A slim two-jaw air gripper needs its body. All depths are from the top face, and X is measured from the centre line across the jaws.

- An M10 x 1 shank, 13.5 mm long, rises from the top, with an M5 air port in its end.
- Two M3 cap screws pass front to back at X ±6, depth 3.8 mm, heads sunk in the front.
- A round 4 mm switch crosses the front at depth 9.7 mm; its setting must be readable.
- Two opposed pistons with 8 mm lip seals work along X at depth 15.8 mm, with throttled air between them. At full stroke the seals end at X ±7.95.
- Jaws 4.3 mm thick turn on pressed 2.5 x 10 mm dowels at X ±6.75, depth 27 mm. Their hubs have a 2 mm radius. Their tails, up to 12.7 mm above the pivots, rest at X ±8.1 when open, with heads that reach into the bore; their heels rest at X ±3.3 when closed.
- A 4.2 mm spring lies along X between the heels, at depth 31.3 mm.

It sees 8 bar and 70 °C. The shop has no hone. Yearly number: 1,500.

With 10 mm dowels the body is made 10 mm thick, 20 mm wide and 34.2 mm high. It is 6061-T6, turned at the shank, milled in four set-ups and hard anodised.

The 8 mm bore leaves 1 mm of wall front and back, and runs through at one diameter so that a reamer can finish it. Each jaw slot is 4.5 mm wide and has three floors. The one at 8.1 mm stops the open tail and lies just beyond the seal's travel; its lead-in begins at 7.7 mm, under the seal's back edge but clear of its lips. The one at 4.5 mm clears the hub by 0.25 mm. The one at 3.3 mm stops the closed heel.

The switch slot is 3.8 mm deep, well into a thin body. The 1 mm air inlet is therefore drilled 0.9 mm behind the centre, which leaves 1.6 mm between them instead of 0.7 mm. Engraved ticks beside the slot record the switch's place.

The spring has a 4.4 mm guide through the core. Counterbores of 5.7 mm, 3 mm deep, sink the screw heads. A 6 mm hole also passes front to back at 23.6 mm depth, and leaves only 0.8 mm of wall to the bore.

The model, in CadQuery:

```python
"""Body 30."""

from math import radians, tan
import cadquery as cq

EDGE = 0.3  # lead-in and edge break
SHANK_L = 13.5
PORT_D = 5  # M5 air port, ISO 261
PORT_L = 7
PORT_CORE_D = 4.2
PORT_CSK_D = 5.1  # kept small: the fitting's washer seals on the face round it
INLET_D = 1  # throttles the air, so that empty jaws land softly
BORE_LEAD = 0.4
BORE_LEAD_ANGLE = 30
RAMP = 0.25  # lead-in where a bore opens in the floor of a jaw slot
GUIDE_RAMP_D = 4
PIN_SEAT_D = 2.48  # reamed, 0.02 tight on the dowel
PIN_CSK_D = 3
SWITCH_D = 4.2  # C-slot for a round 4 mm cylinder switch
SWITCH_DEPTH = 1.7
SWITCH_MOUTH = 3.2
TICKS = 25
TICK_GROUP = 5
TICK_DEPTH = 0.25
TICK_ANGLE = 60
SPRING_PLAY = 0.2  # in its guide
THROUGH = 30  # a cut that runs right out of the piece
B_BODY_W = 20
B_BODY_T = 10
B_BODY_H = 34.2
B_CORNER_R = 5
B_BEVEL = 0.4
B_SHANK_D = 10  # M10 x 1, ISO 261
B_SHANK_CHAMFER = 0.7
B_HOLE_D = 3.4  # clearance for M3, ISO 273 medium
B_HOLE_CSK_D = 3.9
B_CBORE_D = 5.7  # head of a cap screw ISO 4762 M3
B_CBORE_L = 3
B_HOLE_PITCH = 12
B_HOLE_DOWN = 3.8
B_FACE_HOLE_D = 6
B_FACE_CSK_D = 6.3
B_FACE_HOLE_DOWN = 23.6
B_SWITCH_DOWN = 9.7
B_TICK_PITCH = 0.75
B_TICK_SHORT = 1.5
B_TICK_LONG = 2.3
B_BORE_D = 8
B_BORE_DOWN = 15.8
B_CORE_L = 17.5
B_AIR_Y = 0.9  # the inlet passes behind the switch slot
B_RAMP_D = 6
B_PIVOT_X = 6.75
B_PIVOT_DOWN = 27
B_SLOT_W = 4.5
B_TAIL_FLOOR = 8.1
B_HUB_FLOOR = 4.5
B_HUB_SLOT_DOWN = 22.9
B_HEEL_FLOOR = 3.3  # closed stop
B_HEEL_SLOT_DOWN = 29.5
B_SPRING_D = 4.2
B_SPRING_DOWN = 4.3  # below the pivots
B_GUIDE_D = B_SPRING_D + SPRING_PLAY
B_GUIDE_DOWN = B_PIVOT_DOWN + B_SPRING_DOWN
TICK_HALF = TICK_DEPTH * tan(radians(TICK_ANGLE / 2))


def ramp_at(floor, down, bore_d, ramp_d, way):
    """Floor and depth from the top of a ramp's centre, at a bore's lower (way 1) or upper (way -1) edge."""
    return floor, down + way * ((bore_d - ramp_d) / 2 + RAMP)


B_SEAL_RAMPS = [ramp_at(B_TAIL_FLOOR, B_BORE_DOWN, B_BORE_D, B_RAMP_D, 1)]
B_GUIDE_RAMPS = [ramp_at(B_HEEL_FLOOR, B_GUIDE_DOWN, B_GUIDE_D, GUIDE_RAMP_D, way) for way in (1, -1)]


def body_outline(width, height, radius):
    """A body seen from the front, with its lower corners rounded."""
    return (
        cq.Sketch()
        .push([(0, -height / 2)])
        .rect(width, height)
        .reset()
        .vertices("<Y")
        .fillet(radius)
    )


def shank(diameter, lead):
    """The threaded shank, standing on the body's top face."""
    return cq.Workplane("XY").circle(diameter / 2).extrude(SHANK_L).faces(">Z").edges().chamfer(lead)


def cylinder_bore(diameter, width, down):
    """The cross bore: one diameter from side to side, with a lead-in at each mouth."""
    r, end = diameter / 2, width / 2
    half = [(end, 0), (end, r + BORE_LEAD * tan(radians(BORE_LEAD_ANGLE))), (end - BORE_LEAD, r)]
    return (
        cq.Workplane("XY", origin=(0, 0, -down))
        .polyline(half + [(-x, y) for x, y in reversed(half)])
        .close()
        .revolve(360, (0, 0, 0), (1, 0, 0))
    )


def ramps(places, diameter, angle):
    """Cones that ease the edge where a bore opens in the floor of the right jaw slot."""
    height = diameter / 2 / tan(radians(angle))
    return [
        cq.Workplane(
            obj=cq.Solid.makeCone(diameter / 2, 0, height, cq.Vector(floor, 0, -down), cq.Vector(-1, 0, 0))
        )
        for floor, down in places
    ]


def switch_slot(width, thickness, down):
    """The C-slot across the front face."""
    return (
        cq.Workplane("YZ", origin=(-width, SWITCH_DEPTH - thickness / 2, -down))
        .circle(SWITCH_D / 2)
        .extrude(2 * width)
        .moveTo(-SWITCH_D / 2, 0)
        .rect(SWITCH_D, SWITCH_MOUTH)
        .extrude(2 * width)
    )


def tick_list(pitch, short, long):
    """Place and length of each tick of the scale; every fifth from the middle is long."""
    return [(n * pitch, short if n % TICK_GROUP else long) for n in range(-(TICKS // 2), TICKS // 2 + 1)]


def tick(length):
    """One engraved vee, from the edge of the switch slot downward."""
    end = (
        cq.Workplane("XY", origin=(0, 0, -length))
        .polyline([(0, 0), (TICK_HALF, 0), (0, TICK_DEPTH)])
        .close()
        .revolve(180, (0, 0, 0), (0, 1, 0))
    )
    return (
        cq.Workplane("XY", origin=(0, 0, EDGE))
        .polyline([(-TICK_HALF, 0), (TICK_HALF, 0), (0, TICK_DEPTH)])
        .close()
        .extrude(-length - EDGE)
        .union(end)
    )


def side_slot(floor, width, top, bottom):
    """A round-ended slot in the right narrow side, from its floor outward."""
    return (
        cq.Workplane("YZ", origin=(floor, 0, -(top + bottom) / 2))
        .slot2D(bottom - top + width, width, 90)
        .extrude(THROUGH)
    )


def slot_lead(side, width, top):
    """The lead-in along the edges of the jaw slot, in the right narrow side."""
    mouth = width + 2 * EDGE
    return (
        cq.Workplane("YZ", origin=(side, 0, -top - THROUGH))
        .slot2D(2 * THROUGH + mouth, mouth, 90)
        .extrude(-EDGE, taper=45)
    )


def face_plane(y):
    """The front (y < 0) or back face of a piece, looking outward, with Z upward in it."""
    return cq.Workplane(cq.Plane(origin=(0, y, 0), xDir=(-1 if y > 0 else 1, 0, 0), normal=(0, y, 0)))


body = (
    cq.Workplane("XZ", origin=(0, B_BODY_T / 2, 0))
    .placeSketch(body_outline(B_BODY_W, B_BODY_H, B_CORNER_R))
    .extrude(B_BODY_T)
)
body = body.faces("|Y").edges("not >Z").chamfer(B_BEVEL)
body = body.edges("|Y").edges(">Z").chamfer(EDGE)
body = body.union(shank(B_SHANK_D, B_SHANK_CHAMFER))

# Air port, passage and cylinder
body = (
    body.copyWorkplane(cq.Workplane("XY", origin=(0, 0, SHANK_L)))
    .pushPoints([(0, 0)])
    .cskHole(PORT_D, PORT_CSK_D, 90, PORT_L)
    .pushPoints([(0, 0)])
    .hole(PORT_CORE_D, B_CORE_L)
)
body = body.cut(cq.Workplane("XY", origin=(0, B_AIR_Y, 0)).circle(INLET_D / 2).extrude(-B_BORE_DOWN))
body = body.cut(cylinder_bore(B_BORE_D, B_BODY_W, B_BORE_DOWN))

# Jaw slots up both sides, and the spring's guide through the core between them
body = body.cut(
    cq.Workplane("YZ", origin=(-B_BODY_W / 2, 0, -B_GUIDE_DOWN)).circle(B_GUIDE_D / 2).extrude(B_BODY_W)
)
jaw_cuts = [
    side_slot(B_HEEL_FLOOR, B_SLOT_W, B_HEEL_SLOT_DOWN, B_BODY_H),
    side_slot(B_HUB_FLOOR, B_SLOT_W, B_HUB_SLOT_DOWN, B_BODY_H),
    side_slot(B_TAIL_FLOOR, B_SLOT_W, B_BORE_DOWN, B_PIVOT_DOWN),
    slot_lead(B_BODY_W / 2, B_SLOT_W, B_BORE_DOWN),
    *ramps(B_SEAL_RAMPS, B_RAMP_D, BORE_LEAD_ANGLE),
    *ramps(B_GUIDE_RAMPS, GUIDE_RAMP_D, 45),
]
for jaw_cut in jaw_cuts:
    body = body.cut(jaw_cut).cut(jaw_cut.rotate((0, 0, 0), (0, 0, 1), 180))

# Counterbored mounting holes, face hole and pin seats
holes = [(side * B_HOLE_PITCH / 2, -B_HOLE_DOWN) for side in (-1, 1)]
body = (
    body.copyWorkplane(face_plane(-B_BODY_T / 2))
    .pushPoints(holes)
    .cboreHole(B_HOLE_D, B_CBORE_D, B_CBORE_L, B_BODY_T)
)
for y in (B_CBORE_L - B_BODY_T / 2, B_BODY_T / 2):
    body = body.copyWorkplane(face_plane(y)).pushPoints(holes).cskHole(B_HOLE_D, B_HOLE_CSK_D, 90, B_BODY_T)
for y in (-B_BODY_T / 2, B_BODY_T / 2):
    body = (
        body.copyWorkplane(face_plane(y))
        .pushPoints([(0, -B_FACE_HOLE_DOWN)])
        .cskHole(B_FACE_HOLE_D, B_FACE_CSK_D, 90, B_BODY_T)  # through to the back
        .pushPoints([(-B_PIVOT_X, -B_PIVOT_DOWN), (B_PIVOT_X, -B_PIVOT_DOWN)])
        .cskHole(PIN_SEAT_D, PIN_CSK_D, 90, B_BODY_T)
    )

# Switch slot and its scale
body = body.cut(switch_slot(B_BODY_W, B_BODY_T, B_SWITCH_DOWN))
for x, length in tick_list(B_TICK_PITCH, B_TICK_SHORT, B_TICK_LONG):
    body = body.cut(tick(length).translate((x, -B_BODY_T / 2, -B_SWITCH_DOWN - SWITCH_MOUTH / 2)))

result = body
```
